- Carries one finger of a pneumatic centring gripper and slides 8.2 mm outward. 4,800 a year.
- Datum: x outward from the inner end of the finger seat, z up from the guide floor, in mm. The gripper's axis is at x −17.5; identical jaws stand at 90 degrees.
- Guide: anodised aluminium T-slot, 24.6 wide and 10.97 high, with 1 mm radii at its upper corners; above it a 12.04 wide neck slot up to z 18, its lower edges chamfered 0.7.
- Finger: sits at z 22 and straddles a seat just under 12 wide; 6 mm cross tenon at x 14; M5 screws at x 5.5 and 22.5.
- Drive: a steel T-rib leaning 40 degrees inward from vertical, 11 wide, 3.85 thick, on a stem 4.6 wide and 5 long with 1 mm root radii. Its back meets the floor at x 9.3. It pushes, and pulls with up to 1.6 kN square to the slope.
- Finger load: 750 N, 30 above the seat, inward or outward. Greased, dry room.

A rib that pulls with 1.6 kN on two narrow lips calls for hardened steel, so I choose stainless 420. A solid block would weigh 142 g for a jaw of about 76 g. At 4,800 a year I have it investment cast, then milled, hardened and ground only where it slides in the guide or locates the finger.

The foot is 10.92 mm high and the neck 11.98 mm wide, each about 0.05 mm clear in its guide. The foot's upper edges have 0.8 mm chamfers to clear the slot's radii.

To reach the rib, the foot runs on 7 mm past the seat as a hook, mitred to clear the neighbouring jaws. Its sloping groove is 4 mm deep behind a 5 mm mouth, which leaves 0.15 mm of play without grinding. The lips are 4 mm thick, and a 4.2 mm drilled round on each side removes the corner at their roots. A stepped hollow underneath thins the casting's thickest part.

The part in build123d (millimetres):

```python
"""Jaw."""

from math import cos, radians, sin, tan
from build123d import *

JAW_CLOSED_R = 17.5  # from the gripper's axis to the inner end of the finger seat, jaw closed
SLOPE = radians(40)  # of the wedge, from the axis
LEAD_IN = 0.5
EDGE_BREAK = 0.3
DRILL_POINT = 140
TAP_DRILL = {3: 2.5, 5: 4.2, 8: 6.8}
GUIDE_H = 11
JAW_L, JAW_H = 28, 22
PAD_W = 11.98
NECK_RADIUS = 0.6  # against cracks in the quench
FOOT_W, FOOT_H = 24, GUIDE_H - 0.08
FOOT_CHAMFER = 0.8  # the foot's upper edges clear the radii in the T-slot's upper corners
KEY_START, KEY_W, KEY_DEPTH = 11, 6.02, 3  # cross slot for the finger's 6 mm tenon
FINGER_HOLES = (5.5, 22.5)
FINGER_THREAD, FINGER_THREAD_DEPTH, FINGER_DRILL_DEPTH = 5, 9, 12  # depths
HOOK_L, HOOK_MITRE = 7, 3.5  # the foot runs on inward as the hook, whose mitres clear the next jaws
CORE_X, CORE_CORNER, CORE_FILLET = 14.5, 1.5, 0.8
CORE_STEPS = ((6, 15, 7), (6, 7, 12))  # length, width and depth of the cored underside
RAMP_R = 27  # where the floor of a closed jaw's groove meets the guide
GROOVE_DEPTH = 4
GROOVE_END_D, GROOVE_END_Y = 4.2, 6  # a drilled hole rounds each side of the groove, so that the lips have no corner at their root
MOUTH_W, HOOK_DEPTH, MOUTH_CHAMFER = 5, 8, 0.8


def turned(points, mode=Mode.ADD):
    """Revolves an outline of (radius, height) about Z into the part being built."""
    with BuildSketch(Plane.XZ, mode=Mode.PRIVATE) as outline:
        Polygon(*points, align=None)
    return revolve(outline.sketch, Axis.Z, mode=mode)


def tapped_hole(thread, thread_depth, drill_d, drill_depth):
    """A countersunk blind thread, down from its mouth at the origin."""
    r, core = thread / 2, drill_d / 2
    with BuildPart(mode=Mode.PRIVATE) as hole:
        turned([(0, 0), (r + EDGE_BREAK, 0), (r, -EDGE_BREAK), (r, -thread_depth), (core, -thread_depth), (core, -drill_depth),
                (0, -drill_depth - core / tan(radians(DRILL_POINT / 2)))])
    return hole.part


def mirrored(side):
    """A closed outline from its half on the +y side."""
    return [*[(x, -y) for x, y in side], *side[::-1]]


def across_slope(x, z):
    """Plane square to the wedge's slope, through (x, 0, z) on the groove's floor; its y points inward."""
    return Plane(origin=(x, 0, z), x_dir=(0, 1, 0), z_dir=(-sin(SLOPE), 0, cos(SLOPE)))


def foot_outline(stock=0):
    """Plan of the jaw's hook and foot, with stock on the foot's sides and outer end."""
    return mirrored([(-HOOK_L, FOOT_W / 2 - HOOK_MITRE), (HOOK_MITRE + stock - HOOK_L, FOOT_W / 2 + stock), (JAW_L + stock, FOOT_W / 2 + stock)])


def jaw_core():
    """Stepped hollow in the jaw's underside."""
    with BuildPart(mode=Mode.PRIVATE) as core:
        for length, width, depth in CORE_STEPS:
            with BuildSketch():
                with Locations((CORE_X, 0)):
                    RectangleRounded(length, width, CORE_CORNER)
            extrude(amount=depth)
            fillet(core.edges().group_by(Axis.Z)[-1], CORE_FILLET)
    return core.part


mouth = MOUTH_W / 2
with BuildPart() as jaw:
    # Foot and hook, with lead-ins at the end that enters the T-slot
    with BuildSketch() as foot:
        Polygon(*foot_outline(), align=None)
        chamfer(foot.vertices().group_by(Axis.X)[-1], EDGE_BREAK)
    extrude(amount=FOOT_H)
    chamfer([*jaw.edges().filter_by(Axis.X).group_by(Axis.Z)[0], jaw.edges().group_by(Axis.X)[0].sort_by(Axis.Z)[-1]], LEAD_IN)
    chamfer(jaw.edges().filter_by(Axis.X).group_by(Axis.Z)[-1], FOOT_CHAMFER)

    # Neck
    with BuildSketch() as neck:
        Rectangle(JAW_L, PAD_W, align=(Align.MIN, Align.CENTER))
        chamfer(neck.vertices(), EDGE_BREAK)
    extrude(amount=JAW_H)
    fillet([edge for edge in jaw.edges().filter_by(Axis.X).group_by(Axis.Z)[-2] if abs(edge.center().Y) < PAD_W / 2 + NECK_RADIUS], NECK_RADIUS)

    # Cross slot between the two pads
    with Locations((KEY_START, 0, JAW_H)):
        Box(KEY_W, FOOT_W, KEY_DEPTH, align=(Align.MIN, Align.CENTER, Align.MAX), mode=Mode.SUBTRACT)
    chamfer(jaw.edges().group_by(Axis.Z)[-1], EDGE_BREAK)

    # Sloping face of the hook, and its T-groove: round at both sides, with lips that clear the radii of the rib's stem
    with BuildSketch(across_slope(RAMP_R - JAW_CLOSED_R, 0)):
        with Locations((0, HOOK_DEPTH)):
            Rectangle(2 * FOOT_W, HOOK_DEPTH, align=(Align.CENTER, Align.MIN))
        Rectangle(MOUTH_W, HOOK_DEPTH, align=(Align.CENTER, Align.MIN))
        Rectangle(2 * GROOVE_END_Y, GROOVE_DEPTH, align=(Align.CENTER, Align.MIN))
        with Locations((0, GROOVE_DEPTH)):
            Trapezoid(MOUTH_W + 2 * MOUTH_CHAMFER, MOUTH_CHAMFER, 45, align=(Align.CENTER, Align.MIN))
        with Locations((-GROOVE_END_Y, GROOVE_DEPTH / 2), (GROOVE_END_Y, GROOVE_DEPTH / 2)):
            Circle(GROOVE_END_D / 2)
    extrude(amount=JAW_H, both=True, mode=Mode.SUBTRACT)

    # Lead-in for the rib's stem, at the top of the mouth
    with BuildSketch(Plane.YZ.offset(-HOOK_L)):
        Polygon((0, FOOT_H - LEAD_IN - mouth), (mouth + LEAD_IN, FOOT_H), (-mouth - LEAD_IN, FOOT_H), align=None)
    extrude(amount=HOOK_L / 2, mode=Mode.SUBTRACT)

    add(jaw_core(), mode=Mode.SUBTRACT)
    with Locations(*[(x, 0, JAW_H) for x in FINGER_HOLES]):
        add(tapped_hole(FINGER_THREAD, FINGER_THREAD_DEPTH, TAP_DRILL[FINGER_THREAD], FINGER_DRILL_DEPTH), mode=Mode.SUBTRACT)

result = jaw.part
```
